Beside each hydraulic jack of a lifting beam, a guide column hangs from the beam and takes its side loads. This part joins column to beam.

Measured from the jack's axis, with x toward the beam's outer end:
- The column's axis is at x = -140. Its 79.3 mm body ends in a spigot of 69.7 mm, 17 mm long.
- The beam offers a flat underside from x = -147 to +80 and y = ±128, with M16 threads at x = -125 and -70, y = ±85.
- The jack's head, 140 mm across, comes within 17 mm of that underside when the beam is down.
- The column brings a bending moment of up to 7 kN m.
- The column must hang square to the beam, and must come off for service.

Needed: 24 a year.

A flat plate that is welded to the column and screwed to the beam does the job with the fewest joints. It is S355, 142 x 220 mm and 22 mm thick.

With the moment along the beam, where the screws are closest, the plate levers about its edge. The farther pair of M16 screws then takes about 42 kN each, well within grade 10.9.

At 22 mm the plate reaches 5 mm below the top of the jack's head, so an arc of 75 mm radius is cut out round the jack. That leaves 5 mm of clearance, and 30 mm of steel between the arc and the column's hole.

The hole is 70 mm, an easy fit on the spigot. The spigot ends 5 mm below the top face, so the weld can fill the recess without standing proud. The plate is plasma-cut, with this hole left at 66 mm and then bored to size, as a plasma cut is too rough and tapered for 0.3 mm of play. The top is faced square to the column after welding. Drilling follows.

CAD program (build123d, mm):

```python
"""Column head."""

from functools import cache
from build123d import *

JACK_X = 760
BARREL_D = 140
GUIDE_X = 620
SPIGOT_D = 70
HEAD_X, HEAD_HALF, HEAD_T = (570, 712), 110, 22  # the plate that bolts a column under the beam
HEAD_BOLTS = [(x - JACK_X, y) for x in (635, 690) for y in (-85, 85)]
CUT = Mode.SUBTRACT
CLEAR = {3: 3.4, 4: 4.5, 5: 5.5, 6: 6.6, 8: 9, 10: 11, 12: 13.5, 16: 17.5, 20: 22}


def span(x0, x1, y0, y1, r=0, mode=Mode.ADD):
    """A rectangle between two corners, in the open sketch."""
    window((x0 + x1) / 2, (y0 + y1) / 2, x1 - x0, y1 - y0, r, mode)


def window(x, y, w, h, r=0, mode=CUT):
    with Locations((x, y)):
        RectangleRounded(w, h, r, mode=mode) if r else Rectangle(w, h, mode=mode)


def rounds(points, d, mode=CUT):
    with Locations(*points):
        Circle(d / 2, mode=mode)


def head_outline():
    span(*[x - JACK_X for x in HEAD_X], -HEAD_HALF, HEAD_HALF)
    Circle(BARREL_D / 2 + 5, mode=CUT)  # clears the jack's head
    rounds([(GUIDE_X - JACK_X, 0)], SPIGOT_D)


@cache
def make_column_head():  # faced square to its column after welding
    with BuildPart() as p:
        with BuildSketch():
            head_outline()
            rounds(HEAD_BOLTS, CLEAR[16])
        extrude(amount=-HEAD_T)
    return p.part


result = make_column_head()
```
